Between two stiffly inflated cushions, an air-driven cloth arm needs a flexible outer wall that lets it bend. The flat wall opposite can't stretch and acts as the hinge. Heights are from the back of that flat wall.

- The cushions' mouths are 35 mm apart along the flat wall.
- Each mouth is 60 mm high inside and 49 mm deep at its crown. The cushions lap over this part's ends, with seams 76 mm high.
- Bend: 40 degrees to either side of straight. As built, it stands 24 degrees shut, with the crowns leaning together.
- At no angle may the cloth have to stretch, and the air should tend to centre the bend.
- Air: 90 kPa in use, 150 kPa in proof.
- 20 a year, two in each arm.

The crown needs far more cloth than the hinge side. I cut one flat gore of 0.5 mm coated nylon by laser, as for a mitred elbow: 35 mm long at its seams and longer toward the crown. Opened to 40 degrees plus 2 to spare, with the flat wall at its full length, the crown would need 35 + 0.733 × 48 = 70 mm. I cut it to 35 + 0.733 × (48 - 6) = 66 mm. The 6 mm comes from easing the extra length in over the first 12 mm, so the cloth comes taut from the seams outward. The flat wall then gathers by about 4 mm, and no cloth has to stretch. The air resists this gathering, and so centres the fold.

At 24 degrees shut only about 15 mm is left between the crowns. The spare cloth goes inward in two creases, down to 33 mm from the flat wall, with a ridge between them. The cloth takes these creases by itself as the fold shuts, and nothing sets them.

The finished fold is 75 mm wide, which leaves 7.5 mm of flat seam beside the air room. Its cuffs are trimmed square to the fold: 6 mm long at the seam and about 16 at the crown.

The part in CadQuery (millimetres):

```python
"""Shut fold."""

import math
import cadquery as cq

CLOTH = 0.5  # nylon with a TPU coat on both faces; it bears 20 N/mm, and a seam 6 N/mm in peel
TRUNK_MOUTH, TRUNK_EDGE = (30, 48), 38  # the bulge is half the trunk's width
LENGTH, TURN, CUFF = 35, 24, 6
twin_pleats = lambda *rows: sorted({*rows, *((1 - share, *sizes) for share, *sizes in rows)})
PLEATS = twin_pleats((0.24, 29, 32.5, 0.95), (0.5, 29.5, 48, 1))


def eased(rows, count):
    """Rows at even steps, on curves through the given ones that never overshoot them."""
    steps = [math.hypot(b[0] - a[0], max(abs(v - u) for u, v in zip(a[1:], b[1:]))) for a, b in zip(rows, rows[1:])]
    rates = [[(v - u) / h for u, v in zip(a, b)] for a, b, h in zip(rows, rows[1:], steps)]
    slopes = [rates[0], *([2 * p * q / (p + q) if p * q > 0 else 0 for p, q in zip(a, b)] for a, b in zip(rates, rates[1:])), rates[-1]]
    out = []
    for i in range(count):
        s, k = i * sum(steps) / (count - 1), 0
        while k < len(steps) - 1 and s > steps[k]:
            s, k = s - steps[k], k + 1
        t, h = s / steps[k], steps[k]
        out.append([(1 + 2 * t) * (1 - t) ** 2 * a + t * (1 - t) ** 2 * h * p + t * t * (3 - 2 * t) * b + t * t * (t - 1) * h * q for a, b, p, q in zip(rows[k], rows[k + 1], slopes[k], slopes[k + 1])])
    return out


def arch(half, bulge, point, base, feet, skin=0.0):
    """Points (y, z) of the free wall's curve across the bladder, skin further out. feet: the height of its two ends."""
    on = lambda t: cq.Vector(half * math.cos(t), base + bulge * round(math.sin(t), 9) ** point)
    spots = []
    for k in range(13):
        t = k * math.pi / 12
        heading = (on(min(t + 0.02, math.pi)) - on(max(t - 0.02, 0))).normalized()
        spot = on(t) + cq.Vector(heading.y, -heading.x) * skin
        spots.append((spot.x, spot.y))
    for end in (0, -1):
        spots[end] = (spots[end][0], feet)
    return spots


def sleeve(wires, runs):
    """A loft through the wires that runs on straight at each end, by that end's vector."""
    faces = [face for face in cq.Solid.makeLoft(wires).Faces() if face.geomType() != "PLANE"]
    for wire, run in zip((wires[0], wires[-1]), runs):
        cuff = cq.Solid.extrudeLinear(wire, [], run)
        faces += sorted(cuff.Faces(), key=lambda face: face.Center().dot(run))[1:]  # all but the inner end
    return cq.Solid.makeSolid(cq.Shell.makeShell(faces)).fix()


def fold_stations():
    """Frame, half height, bulge and point of the fold's sections. The fold's own coordinates lie halfway along it."""
    half, bulge = TRUNK_MOUTH
    mouth, run = (half - CLOTH, bulge, 1), LENGTH + 20 * math.radians(TURN)
    rows = eased([(0, *mouth), *((share * run, *rest) for share, *rest in PLEATS), (run, *mouth)], 37)
    radius = LENGTH / math.radians(TURN)
    turned = lambda angle: cq.Location((0, 0, radius)) * cq.Location((0, 0, 0), (0, 1, 0), -angle) * cq.Location((0, 0, -radius))
    return [(turned(TURN * (s / run - 0.5)), *rest) for s, *rest in rows]


def section(half, bulge, point):
    inner = arch(half, bulge, point, CLOTH, CLOTH)
    outer = arch(half, bulge, point, CLOTH, 2 * CLOTH, CLOTH)
    edge = TRUNK_EDGE + 1
    return (
        cq.Workplane("YZ")
        .spline(inner, parameters=list(range(13)))
        .lineTo(-edge, CLOTH)
        .lineTo(-edge, 2 * CLOTH)
        .lineTo(*outer[-1])
        .spline(outer[-2::-1], parameters=list(range(13)), includeCurrent=True)
        .lineTo(edge, 2 * CLOTH)
        .lineTo(edge, CLOTH)
        .close()
        .val()
    )


stations = fold_stations()
cuff = CUFF + TRUNK_MOUTH[1] * 0.6
body = sleeve(
    [section(*sizes).moved(place) for place, *sizes in stations],
    [cq.Plane(stations[end][0]).xDir * (way * cuff) for end, way in ((0, -1), (-1, 1))],
)
foot, seam = [(stations[-1][0] * cq.Location((CUFF, 0, z))).toTuple()[0] for z in (CLOTH, 2 * CLOTH)]
reach = min(foot[0], seam[0])

result = cq.Workplane(obj=body).intersect(
    cq.Workplane("XY").box(2 * reach, 2 * (TRUNK_EDGE - CLOTH), 6 * TRUNK_EDGE)
)
```
